- The toothed layer of the wheel that turns a plotter's table. A motor pulley of 80 teeth drives it at 2:1.
- Belt: 1 mm pitch, 2.5 mm wide, teeth 0.35 mm high and 0.45 mm wide at the root. Its land runs 0.15 mm inside the pitch line. Each run pulls with 13 N.
- From the table's axis: a 625 ball bearing, 16 mm outside, centres the wheel. It fixes the position of the table, so it must sit without shake.
- Two beech dowels of 10 mm, 17 mm either side of the axis, take the torque on to the disc: 0.68 N m at most.
- Flanges, 56 mm across, cover both faces and clear the bearing.
- The disc's weight rests elsewhere.
- 10 rpm, dry room, one needed a year.

The ratio asks for 160 teeth, so the pitch radius is 160 / 2π = 25.46 mm and the outside 50.6 mm. I cut it by laser from 3 mm acrylic, which takes a 2.5 mm belt with some room. The grooves are 0.5 mm wide and 0.4 mm deep, slightly more than the belt's teeth.

The bearing's seat decides whether the table runs true, and a laser edge isn't exact enough. So the hole is cut small, then drilled and reamed to 16.02 mm, and the bearing is cemented in.

The dowel holes are 10.1 mm. Between them and the seat 3.9 mm of acrylic remains, and 2.9 mm between them and the tooth roots. At 0.68 N m each dowel pushes with 0.68 / 0.034 = 20 N, which is 0.7 MPa on its hole, so these walls are ample.

The part in FreeCAD (millimetres):

```python
"""Large pulley."""

import math

import FreeCAD as App
import Part
from FreeCAD import Vector

ACRYLIC = 3
PLAY = 0.1  # of a dowel in its hole, on the diameter
BELT_PITCH = 1
BELT_LAND = 0.15  # inside the pitch line
GROOVE = (0.5, 0.3, 0.4)  # mouth, floor, depth
SMALL_TEETH = 80
LARGE_TEETH = 2 * SMALL_TEETH
DOWEL_D = 10  # two tie pulley, flanges and hub together, and drive the disc
DOWEL_PITCH = 34
ROLLER = (5, 16, 5, 8.5)  # 625 as pivot, idler and roller: bore, outside, width, inner ring
PIVOT_SEAT = ROLLER[1] + 0.02  # reamed in the large pulley, and cemented; the flanges clear the bearing


def plate(outline, thickness):
    return outline.extrude(Vector(0, 0, thickness))


def dowel_holes(diameter, thickness, bore=0):
    holes = [
        Part.makeCylinder(diameter / 2, thickness + 2, Vector(x, 0, -1))
        for x in (-DOWEL_PITCH / 2, DOWEL_PITCH / 2)
    ]
    if bore:
        holes.append(Part.makeCylinder(bore / 2, thickness + 2, Vector(0, 0, -1)))
    return holes


seat = PIVOT_SEAT
teeth = LARGE_TEETH
hole = dowel_holes(DOWEL_D + PLAY, ACRYLIC, seat)

radius = teeth * BELT_PITCH / math.tau - BELT_LAND
mouth, floor, depth = GROOVE

# where the sloping side of a groove meets the rim
root = radius - depth
flare = (mouth - floor) / 2
a = depth**2 + flare**2
b = root * depth + floor / 2 * flare
c = root**2 + (floor / 2) ** 2 - radius**2
t = (-b + math.sqrt(b**2 - a * c)) / a
rim_x = root + t * depth
rim_y = floor / 2 + t * flare

groove = [
    Vector(rim_x, -rim_y, 0),
    Vector(root, -floor / 2, 0),
    Vector(root, floor / 2, 0),
    Vector(rim_x, rim_y, 0),
]
step = 360 / teeth
turns = [App.Rotation(Vector(0, 0, 1), i * step) for i in range(teeth)]
grooves = [[turn.multVec(p) for p in groove] for turn in turns]

edges = []
for i, points in enumerate(grooves):
    for start, end in zip(points, points[1:]):
        edges.append(Part.LineSegment(start, end).toShape())
    middle = math.radians((i + 0.5) * step)
    land = Vector(radius * math.cos(middle), radius * math.sin(middle), 0)
    edges.append(Part.Arc(points[-1], land, grooves[(i + 1) % teeth][0]).toShape())
toothed = Part.Face(Part.Wire(edges))

result = plate(toothed, ACRYLIC).cut(hole)
Part.show(result)
```
